An elbow motor drives its arm through a rope pulley and must not turn more than 60 degrees either way from its middle position. This part, fixed under the pulley, ends the travel. Datum: pulley axis, pulley underside z = 0; x points along the middle position.
- Rubber buffers, 22 mm across, stand at (7.9, 46.5) and (7.9, -46.5), z = -41 to 1.
- Pulley threads: M3 at 16 mm radius, at -80 and 100 degrees.
- A rope clamp screw at (20, 0) must stay reachable from below until the motor, with its pulley, is set on the arm over the hub.
- A hub turns beneath, 44 mm across, its top at z = -8. Fixing heads need 1.65 mm.
- Motor torque 0.5 N m; allow 100 N for a blow.
- Left and right arms are mirror images. Six a year.

Geometry fixes the width. At 60 degrees the buffer's centre lies 16.4 mm from the lever's middle line; less its 11 mm radius, that leaves 5.4 mm, so the lever is 10.8 mm wide. It touches 44 mm from the axis. A length of 47 mm puts that contact on the straight edge, before the rounded corner.

The motor alone presses with 0.5 / 0.044 = 11 N. A blow of 100 N gives about 20 MPa at the root, where 6 mm fillets join the arm to a 44 mm disc.

Thickness is limited from below: 5 mm plus the screw heads leaves 1.35 mm over the hub.

A flat part can be turned over, so one laser-cut piece in 6061 serves both arms. It has two screw holes and a third for the clamp's key. The key goes in only with the motor and pulley off the arm: in place, the hub lies 3 mm under the lever and covers that hole. I tumble it, because a sharp edge would cut the rubber.

The part in CadQuery (millimetres):

```python
"""Stop lever. It points along x in the middle of the elbow motor's travel and meets a buffer at each end; turned over for the right arm.
Here z = 0 is the middle of the thickness, 2.5 below the pulley's underside."""

import math
import cadquery as cq

CLEAR = {2.5: 2.9, 3: 3.4, 4: 4.5, 5: 5.5, 6: 6.6}
MOTOR_SWING = 60  # each way, against the body
PILLAR_X = -7.9  # the buffers' place, measured against the lever's x
PILLAR_Y = 46.5
BUFFER_D = 22
ROPE_R = 20
ELBOW_BEND = (20, 140)
ANCHOR_ANGLE = sum(ELBOW_BEND) / 2  # the rope is clamped where it never leaves the pulley
LEVER_T, LEVER_DISC, LEVER_L, LEVER_SCREW_R = 5, 44, 47, 16  # under the elbow motor's pulley


def polar(r, angle):
    return (r * math.cos(math.radians(angle)), r * math.sin(math.radians(angle)))


def ring_of(r, angles):
    return [polar(r, a) for a in angles]


LEVER_W = round(2 * (PILLAR_Y * math.cos(math.radians(MOTOR_SWING)) + PILLAR_X * math.sin(math.radians(MOTOR_SWING))) - BUFFER_D, 1)
LEVER_SCREWS = ring_of(LEVER_SCREW_R, (-ANCHOR_ANGLE, 180 - ANCHOR_ANGLE))

arm = cq.Workplane("XY").box(LEVER_L, LEVER_W, LEVER_T, centered=(False, True, True))

lever = (
    cq.Workplane("XY")
    .circle(LEVER_DISC / 2)
    .extrude(LEVER_T / 2, both=True)
    .union(arm)
    .edges("|Z").edges("<X").fillet(6)
    .edges("|Z").edges(">X").fillet(2)
    .faces(">Z").workplane(origin=(0, 0, 0))
    .pushPoints([*LEVER_SCREWS, (ROPE_R, 0)])  # and a way for the key to the rope's clamp
    .hole(CLEAR[3])
)

result = lever
```
